A robot joint must measure the torque that its gear passes to the next link: 200 N m rated, 333 N m at peak and 480 N m when the brake holds. Bending is carried elsewhere. From the joint's axis and the output flange's seat (z = 0, positive toward the gear), the flange offers a 103 mm pilot bore, eight M5 threads at radius 47 from 22.5°, two 5 mm dowels at 0° and 180°, and a 52.4 mm bore from z = 1 to 13 that must be sealed against grease. Inside radius 42 the flange lies 1 mm back, and the heads of its own eight M5 screws, 8.5 mm across at radius 32.5 from 22.5°, stand out to z = -4 and need room. The gear's cup seats at z = 27.2 on a 52 mm face with eight M8 screws at radius 20, which reach 9.2 mm past it. A 26 mm cable shaft is pressed through the middle from the front, where its head, 29 mm across and 2 mm thick, must lie flush. An amplifier board with two M2.5 screws at radius 20 sits in front. Foil gauges are 5 x 3.5 mm. 1,800 are needed yearly.

To be measured, the torque must bend something by a known amount. A rim and a hub are joined by four spokes, turned from 7075-T6 and then milled, since its high yield allows useful strain.

- **Spokes:** 10 mm wide, 8 mm deep and 15.5 mm long. At 480 N m each takes 480 / 4 / 0.034 = 3.5 kN, and its root sees 3,500 × 7.75 / 133 = 204 MPa, under half of the yield. The windows' corners have 3 mm radii.
- **Gauges:** eight places on the spokes' flanks at radius 31, near the root, because a spoke's middle hardly bends. Strain there is about 500 µm/m at 200 N m.
- **Rim:** a light press in the pilot bore leaves no play. The dowel holes are 0.03 mm over size, so pilot and dowels go in together.
- **Hub:** 52 mm across, it reaches back to the gear's cup. A groove at z = 4.5 holds an O-ring against the flange's bore.

The model, in build123d:

```python
"""Large torque sensor. The output flange's seat is at z = -3 here, so each height is 3 mm less than in the brief."""

import math
from collections import namedtuple
from types import SimpleNamespace
from build123d import *

NIP = 0.01  # interference on the radius of the gear's aluminium pilots, n6 in H6, gauged; the screws draw them home
TORQUE_PIN_PLAY = 0.03
LEAD_IN = 0.5
PITCH = {2: 0.4, 2.5: 0.45, 3: 0.5, 4: 0.7, 5: 0.8, 6: 1.0, 8: 1.25}
CLEAR = {2.5: 2.9, 3: 3.4, 4: 4.5, 5: 5.5, 6: 6.6, 8: 9}
Bolts = namedtuple("Bolts", "m length r n start")  # thread, length, circle's radius, count, first angle
Ring = namedtuple("Ring", "bore od width")
Plug = namedtuple("Plug", "thick wide long")  # long: along the cable
Loop = namedtuple("Loop", "z bend r turns drop")  # a spiral of slack in a neck: its level, its first bends' radius, its last radius, its turns and its fall
SLANT = 38
BAND_T = 2.5
SENSOR_SEAT = -3
SPOKES = 4
WINDOW_R = 3
GAUGE = (5, 3.5, 0.2)
SPACER = Ring(2.7, 5, 2)  # keeps the amplifier's solder joints off the sensor
SHAFT_HEAD, O_RING_Z = 2, 1.5
CUP_RELIEF = 1.5
SUPPORT_WALL = 3
BALL_W = 7
FRONT_WEB = 2
SNAP_T = 1.5
SNAP_COLLAR = 1.5
LEAD_SLOT = 7
LOW_POST = 8
HIGH_POST = 10
PCB = 1.6
CODE_RING_T, READ_HEAD = 5, (6, 8, 0.7)
OUTPUT_GAP, MOTOR_GAP = 0.3, 0.35  # the heads read from 0.15 to 0.45; the gear's thrust can move the rotor 0.13 toward its head, in the front bearing's play
POWER_PLUG = Plug(8, 16, 12)
WRIST_PLUG = Plug(5.5, 10, 9)
HEAT_PLATE_T = 4
HEAT_PAD_GAP = 0.5
TUBE_STEP = 1
LOOM_TIE_W = 3.6
LARGE = SimpleNamespace(  # axes 1 to 3
    name="Large", r=67, top=211, tip=59.5, corner=21, crown=5, seam=120, stub_z=86, stub=72, blend=3,
    tube=90, cone=83, cone_end=116, lock_x=92, lock_length=8,
    ratio=120, flange_r=59, rim_r=51.5, neck=Bolts(5, 12, 0, 12, 15), output_seal=Ring(114, 120, 4),
    roller=Ring(55, 120, 15), roller_z=7, roller_pitch=85, outer=Bolts(5, 25, 52.5, 8, 0), inner=Bolts(5, 16, 32.5, 8, 22.5),
    ledge=8, pilot_r=46.5, carrier_r=57.5, carrier_in=43, carrier_flange=15, pin=(5, 16), carrier_pin_angle=22.5,
    sensor_t=8, window_r=42, spoke=10, rim=Bolts(5, 16, 47, 8, 22.5), o_ring=(49, 2), amplifier=Bolts(2.5, 8, 20, 2, 45), amplifier_r=36, gauge_pad=(32, 8),
    spline=Ring(81.3, 110, 14), spline_z=48, cup=23.8, cup_wall=1, boss=Ring(26, 52, 6.8), cup_bolts=Bolts(8, 16, 20, 8, 0), spline_bolts=Bolts(5, 30, 50, 16, 11.25),
    cup_room=43, spline_o_ring=(88, 1.5), nose_o_ring=(89, 1.5), nut=76, snap_root=48.8,
    cable_bore=20, tail=23, cam_seat=42, cam_flat=1, inner_seal=Ring(25, 37, 5), shaft_seal=Ring(45, 62, 8), front=Ring(50, 65, 7), rear=Ring(40, 52, 7), waves=5,
    stator=Ring(63, 85, 23), winding=5.5, stator_rim=2.2, rotor_bore=51, support_flange=6, shaft_bore=27,
    brake=Ring(36, 86, 18), brake_disc=66, brake_bolts=Bolts(4, 20, 38, 4, 0), code_ring=Ring(32, 64, CODE_RING_T), posts=Bolts(3, 6, 38, 4, 45),
    board_r=54, plug_r=49.5, top_plug_r=23, power_plug=POWER_PLUG, power_y=6, bus_y=-8.5, lane_r=3.2, power_d=3.6, motor_d=4, loop=Loop(-26.5, 14.5, 46, 1, 0), loom_r=5)
SMALL = SimpleNamespace(  # axes 4 to 6
    name="Small", r=52.5, top=166, tip=47, corner=19, crown=4, seam=84, stub_z=61, stub=66, blend=3,
    tube=58, cone=67, cone_end=103, lock_x=76, lock_length=8,
    ratio=100, flange_r=45.5, rim_r=39, neck=Bolts(4, 10, 0, 8, 22.5), output_seal=Ring(89, 95, 3),
    roller=Ring(35, 95, 15), roller_z=5, roller_pitch=66, outer=Bolts(4, 25, 41.5, 8, 22.5), inner=Bolts(4, 12, 22.5, 8, 22.5),
    ledge=6, pilot_r=36, carrier_r=45, carrier_in=33, carrier_flange=9, carrier_flat=43, pin=(4, 12), carrier_pin_angle=90,
    sensor_t=6, window_r=31, spoke=7, rim=Bolts(4, 12, 35, 8, 22.5), o_ring=(30, 1.5), amplifier=Bolts(2.5, 8, 12.5, 2, 45), amplifier_r=29, gauge_pad=(22, 7),
    spline=Ring(50.8, 70, 7.5), spline_z=43, cup=21.3, cup_wall=0.6, boss=Ring(16, 32, 4.3), cup_bolts=Bolts(5, 12, 12, 8, 0), spline_bolts=Bolts(3, 16, 31, 12, 15),
    cup_room=26.5, spline_o_ring=(54.5, 1), nose_o_ring=(68, 1.5), nut=50, snap_root=29,
    cable_bore=12, tail=13.8, cam_seat=26, cam_flat=0.8, inner_seal=Ring(15, 21, 3), shaft_seal=Ring(28, 40, 7), front=Ring(30, 42, 7), rear=Ring(20, 32, 7), waves=3,
    stator=Ring(35, 50, 14), winding=4, stator_rim=1.6, rotor_bore=26, support_flange=4, shaft_bore=15.5,
    brake=Ring(19.5, 62, 14), brake_disc=36, brake_bolts=Bolts(3, 16, 21, 4, 0), code_ring=Ring(18, 41, CODE_RING_T), posts=Bolts(3, 6, 26.5, 4, 45),
    board_r=41, plug_r=36, top_plug_r=17, power_plug=WRIST_PLUG, power_y=5.5, bus_y=-5.5, lane_r=2.6, power_d=2.2, motor_d=2.8, loop=Loop(-24.5, 10, 35.5, 1.5, 0), loom_r=4)
for j in (LARGE, SMALL):  # the stack, from the output to the cap
    j.neck_r = j.r - BAND_T
    j.ledge_z = j.roller_z + j.roller.width
    j.carrier_z = j.ledge_z + j.ledge
    j.sensor_z = SENSOR_SEAT - j.sensor_t
    j.amplifier_z = j.sensor_z - SPACER.width
    j.gauge_r = math.ceil(math.sqrt((j.boss.od / 2 + 0.5 + WINDOW_R) ** 2 - (j.spoke / 2 + WINDOW_R) ** 2) + GAUGE[0] / 2)  # by the root: a spoke's middle hardly bends
    j.boss_z = j.spline_z - j.cup
    j.support_z = j.spline_z + j.spline.width
    j.seal_z = j.support_z + CUP_RELIEF
    j.land_z = j.seal_z + j.shaft_seal.width + 0.5  # where the seal's land and the nut's thread end
    j.front_z = j.land_z + SNAP_COLLAR + SNAP_T
    j.stator_z = j.front_z + BALL_W + FRONT_WEB + 1 + j.winding
    j.lead_z = j.stator_z + j.stator.width + j.winding + 2
    j.rear_z = j.lead_z + LEAD_SLOT / 2 + 0.5
    j.brake_z = j.rear_z + BALL_W + 3
    j.post_z = j.brake_z + j.brake.width
    j.reader_z = j.post_z + LOW_POST
    j.motor_ring_z = j.reader_z - READ_HEAD[2] - MOTOR_GAP - CODE_RING_T
    j.output_ring_z = j.reader_z + PCB + READ_HEAD[2] + OUTPUT_GAP
    j.tail_z = j.output_ring_z + CODE_RING_T + 0.5
    j.plate_z = j.reader_z + PCB + HIGH_POST
    j.board_z = j.plate_z + (HEAT_PLATE_T + HEAT_PAD_GAP) * (j is LARGE)
    j.rim_pins = Bolts(*j.pin, j.rim.r, 2, 0)  # with the screws they carry the braking torque
    j.carrier_pins = Bolts(*j.pin, j.outer.r, 2, j.carrier_pin_angle)
    j.support_r = j.stator.od / 2 + SUPPORT_WALL
    j.loom_tie_z = j.lead_z - LEAD_SLOT / 2 - LOOM_TIE_W - 1.5
    j.magnet_r = j.stator.bore / 2 - 0.6
    j.dowel_r = (j.flange_r + j.rim_r) / 2
    j.taper_z = round(j.seam - j.r * math.tan(math.radians(SLANT))) - 2
    j.socket_r = j.tube / 2 - TUBE_STEP
DOWN = (Align.CENTER, Align.CENTER, Align.MAX)


def chamfered(points):
    """(r, z) corners of a section; a third number chamfers that corner."""
    out = []
    for before, p, after in zip(points[-1:] + points[:-1], points, points[1:] + points[:1]):
        if len(p) == 2:
            out.append(p)
            continue
        for q in (before, after):
            f = p[2] / math.dist(p[:2], q[:2])
            out.append((p[0] + (q[0] - p[0]) * f, p[1] + (q[1] - p[1]) * f))
    return out


def half_section(points, plane=Plane.XZ):
    with BuildSketch(plane) as section:
        with BuildLine():
            Polyline(*chamfered(points), close=True)
        make_face()
    return section.sketch


def groove_section(r0, r1, z0, z1):
    return half_section([(r0, z0), (r1, z0), (r1, z1), (r0, z1)])


def angles(bolts):
    return [bolts.start + 360 * k / bolts.n for k in range(bolts.n)]


def circle_of(bolts, z, up=True):
    """Places on a bolt circle; each one's +z points out of the face."""
    return [Rot(0, 0, a) * Pos(bolts.r, 0, z) * Rot(0 if up else 180, 0, 0) for a in angles(bolts)]


def drilled(d, depth):
    Cylinder(d / 2, depth, align=DOWN, mode=Mode.SUBTRACT)


def core_size(m):
    return round((m - PITCH[m]) * 20) / 20


def thread_depth(m, engaged):
    return round(engaged + 2 * PITCH[m], 1)


def drill_depth(m, engaged):
    return round(engaged + 4 * PITCH[m], 1)


def tapped(m, engaged):
    """A blind thread for a screw that goes in so far."""
    drilled(m, thread_depth(m, engaged))
    drilled(core_size(m), drill_depth(m, engaged))


def sensor_section(j):
    rim, hub, bore = j.rim_r + NIP, j.boss.od / 2, j.boss.bore / 2
    return [(bore + 1.6, j.sensor_z), (rim, j.sensor_z, LEAD_IN), (rim, SENSOR_SEAT, LEAD_IN), (hub, SENSOR_SEAT), (hub, j.boss_z, LEAD_IN), (bore, j.boss_z, 0.3),
            (bore, j.sensor_z + SHAFT_HEAD, 0.3), (bore + 1.6, j.sensor_z + SHAFT_HEAD)]


def o_ring_groove(j):
    """Root radius and width."""
    return j.o_ring[0] / 2, 1.4 * j.o_ring[1]


def sensor_windows(j):
    with BuildSketch() as windows:
        Circle(j.window_r)
        Circle(j.boss.od / 2 + 0.5, mode=Mode.SUBTRACT)
        with PolarLocations(j.window_r / 2, SPOKES):
            Rectangle(j.window_r + 2, j.spoke, mode=Mode.SUBTRACT)
        fillet(windows.vertices(), WINDOW_R)
    return windows.sketch


j = LARGE

root, width = o_ring_groove(j)
with BuildPart() as sensor:
    revolve(half_section(sensor_section(j)), Axis.Z)
    revolve(groove_section(root, root + 3, O_RING_Z - width / 2, O_RING_Z + width / 2), Axis.Z, mode=Mode.SUBTRACT)
    extrude(sensor_windows(j), amount=j.sensor_z, mode=Mode.SUBTRACT)
    with Locations(*circle_of(j.rim, SENSOR_SEAT)):
        drilled(CLEAR[j.rim.m], j.sensor_t)
    with Locations(*circle_of(j.rim_pins, SENSOR_SEAT)):
        drilled(j.rim_pins.m + TORQUE_PIN_PLAY, j.sensor_t)
    with Locations(*circle_of(j.cup_bolts, j.boss_z)):
        tapped(j.cup_bolts.m, j.cup_bolts.length - j.boss.width)
    with Locations(*circle_of(j.amplifier, j.sensor_z, up=False)):
        tapped(j.amplifier.m, j.amplifier.length - PCB - SPACER.width)

result = sensor.part
```
